Behind a door opening in a 2 mm steel wall we need a frame for the door to shut against. The same door exists mirrored on the machine's other side, and one piece for both would be welcome: 60 a year.

Datum: the opening's middle and the wall's outer face. The opening is 442 wide and 746 high. The door's folded edge ends 25 mm behind the face and should sink 3 mm into a foam strip 10 mm thick, whose band lies 208 to 224 mm from the middle sideways and 360 to 376 up and down. Hinge leaves on the wall's inside reach 22 mm beyond the opening on one side. On the other, a latch cam swings to 215 mm from the middle and pulls against a face 34 mm deep. A guard lock holds the door with up to 1,000 N; its 8 mm pin enters 177 mm toward the latch and 329 mm above the middle, and its body has two M4 threads 16 mm to either side of the pin. Mist of water-based coolant, and hands reaching through.

A shallow tray does it all: its rim welds to the wall, and its floor takes foam, latch and lock. It is 2 mm DC01, laser cut, folded 32 mm deep and painted after welding. The laser leaves its edges sharp, and hands pass those round the way through: they are rounded to 0.5 mm on both faces before painting. The floor's front face is then 32 mm behind the wall's outer face. The foam's face comes to 22, so the door's edge at 25 sinks in by 3. The floor's back, at 34, is where the cam pulls.

The rim stands 10 mm outside the opening on three sides, and 36 mm on the hinge side to clear the leaves. The way through is 410 by 714 mm, so the floor carries the foam's full width and, past the rounded edge, the cam grips 9.5 mm of it.

At the two latch-side corners I leave 90 mm gussets. They give the lock a stiff seat, with an 18.5 mm hole for the pin and two 4.5 mm screw holes. Both corners have them, so the same piece turned over serves the other side.

The part in build123d (millimetres):

```python
"""Wire jamb, drawn floor up about the opening's middle, with the latch toward +x.

z = 0 is the floor's back, 34 behind the wall's outer face, and +z points into the machine.
"""

import math
from build123d import *

SIDES = {-1: "left", 1: "right"}
SHEET = 2  # also the inside radius of its bends
DOOR_WIDE, DOOR_HIGH = 442, 746  # the opening in the wall
JAMB_DEEP, JAMB_LIP, JAMB_LAP, JAMB_HINGE_LAP, JAMB_GUSSET = 34, 16, 10, 36, 90
GUARD_IN = 44  # guard lock's pin, each way from the opening's corner
WAY_R = 0.5  # on both edges of the way through, where hands pass
LOCK_SCREWS = [(-16, 0), (16, 0)]
CLEAR = {3: 3.4, 4: 4.5, 5: 5.5, 6: 6.6, 8: 9, 10: 11, 12: 13.5, 16: 17.5}
CUT = Mode.SUBTRACT


def at(origin, z=(0, 0, 1), x=(1, 0, 0)):
    return Plane(origin, x_dir=x, z_dir=z).location


def rounds(points, d, z0, z1, place=Location(), mode=Mode.ADD):
    with Locations(*[place * Pos(u, v, (z0 + z1) / 2) for u, v in points]):
        Cylinder(d / 2, abs(z1 - z0), mode=mode)


def holes(points, d, z0, z1, place=Location()):
    rounds(points, d, z0, z1, place, CUT)


def prism(sketch, z0, z1, place=Location(), mode=Mode.ADD):
    extrude(place * Pos(0, 0, z0) * sketch, amount=z1 - z0, dir=Plane(place).z_dir, mode=mode)


def outline(points):
    """A sketch through (u, v) or (u, v, corner radius)."""
    flat = [p[:2] for p in points]
    if sum(a[0] * b[1] - a[1] * b[0] for a, b in zip(flat, flat[1:] + flat[:1])) < 0:
        flat.reverse()
    with BuildSketch() as sketch:
        Polygon(*flat, align=None)
        for u, v, r in (p for p in points if len(p) == 3):
            fillet(sketch.vertices().sort_by_distance((u, v, 0))[0], r)
    return sketch.sketch


def oblong(wide, high, r=0, middle=(0, 0)):
    with BuildSketch() as sketch:
        with Locations(middle):
            RectangleRounded(wide, high, r) if r else Rectangle(wide, high)
    return sketch.sketch


def folded(points, t=SHEET):
    """The section of a bent strip: one face runs through the points, and the metal lies to its left. A third number is a bend's inside radius."""
    spots = [Vector(*p[:2]) for p in points]
    ways = [(b - a).normalized() for a, b in zip(spots, spots[1:])]
    lefts = [Vector(-w.Y, w.X) for w in ways]
    edges = [Edge.make_line(spots[k], spots[k] + lefts[k] * t) for k in (0, -1)]
    for depth in (0, t):
        last = spots[0] + lefts[0] * depth
        for k, point in enumerate(points[1:-1]):
            turn = math.atan2(ways[k].cross(ways[k + 1]).Z, ways[k].dot(ways[k + 1]))
            inside = point[2] if len(point) == 3 else t
            r = inside + t if turn > 0 else -inside
            centre = spots[k + 1] - ways[k] * (r * math.tan(turn / 2)) + lefts[k] * r
            arc = [centre - n * (r - depth) for n in (lefts[k], (lefts[k] + lefts[k + 1]).normalized(), lefts[k + 1])]
            edges += [Edge.make_line(last, arc[0]), Edge.make_three_point_arc(*arc)]
            last = arc[2]
        edges.append(Edge.make_line(last, spots[-1] + lefts[-1] * depth))
    return Face(Wire.combine(edges)[0])


def inset(points, by):
    """The corners of a convex outline, given anticlockwise, moved in."""
    spots, moved = [Vector(*p) for p in points], []
    for a, b, c in zip(spots[-1:] + spots, spots, spots[1:] + spots[:1]):
        m, n = (Vector(-w.Y, w.X).normalized() for w in (b - a, c - b))
        moved.append(tuple(b + (m + n) * (by / (1 + m.dot(n))))[:2])
    return moved


def box_outline(wide, high, u=0):
    return [(u - wide / 2, high / 2), (u - wide / 2, -high / 2), (u + wide / 2, -high / 2), (u + wide / 2, high / 2)]


def tray(points, deep, t=SHEET, relief=0):
    """A sheet with its outer face on z = 0 and every edge folded down. The flanges stand 0.3 apart at the corners."""
    flat = inset(points, 2 * t)  # the welds that shut the corners are not drawn
    prism(outline(flat), -t, 0)
    flat, legs = [Vector(*p) for p in flat], [Vector(*p) for p in inset(points, t + 0.2)]
    for k in range(len(flat)):
        a, b = flat[k - 1], flat[k]
        way = (b - a).normalized()
        edge = at(a, way, (-way.Y, way.X, 0))
        prism(folded([(t, 0), (-2 * t, 0), (-2 * t, -deep)], t), relief, (b - a).length - relief, edge)
        prism(oblong(t, deep - 2.5 * t, 0, (-1.5 * t, -(deep + 2.5 * t) / 2)), (legs[k - 1] - a).dot(way), (legs[k] - a).dot(way), edge)


lock_turn = 0
hinge_lip = 0

u, v = DOOR_WIDE / 2 - JAMB_LIP, DOOR_HIGH / 2 - JAMB_LIP
with BuildPart() as jamb:
    tray(box_outline(DOOR_WIDE + JAMB_LAP + JAMB_HINGE_LAP, DOOR_HIGH + 2 * JAMB_LAP, (JAMB_LAP - JAMB_HINGE_LAP) / 2), JAMB_DEEP - SHEET)
    prism(outline([(hinge_lip - u, -v, 6), (u - JAMB_GUSSET, -v, 6), (u, JAMB_GUSSET - v, 6), (u, v - JAMB_GUSSET, 6), (u - JAMB_GUSSET, v, 6), (hinge_lip - u, v, 6)]), -SHEET, 0, mode=CUT)
    fillet([edge for face in jamb.faces().filter_by(Axis.Z) for way in face.inner_wires() for edge in way.edges()], WAY_R)  # the floor has no other hole yet
    guards = [(DOOR_WIDE / 2 - GUARD_IN, side * (DOOR_HIGH / 2 - GUARD_IN)) for side in SIDES]
    holes(guards, 18.5, -SHEET, 0)
    for point in guards if lock_turn is not None else ():
        holes(LOCK_SCREWS, CLEAR[4], -SHEET, 0, Pos(*point) * Rot(0, 0, lock_turn))

result = jamb.part
```
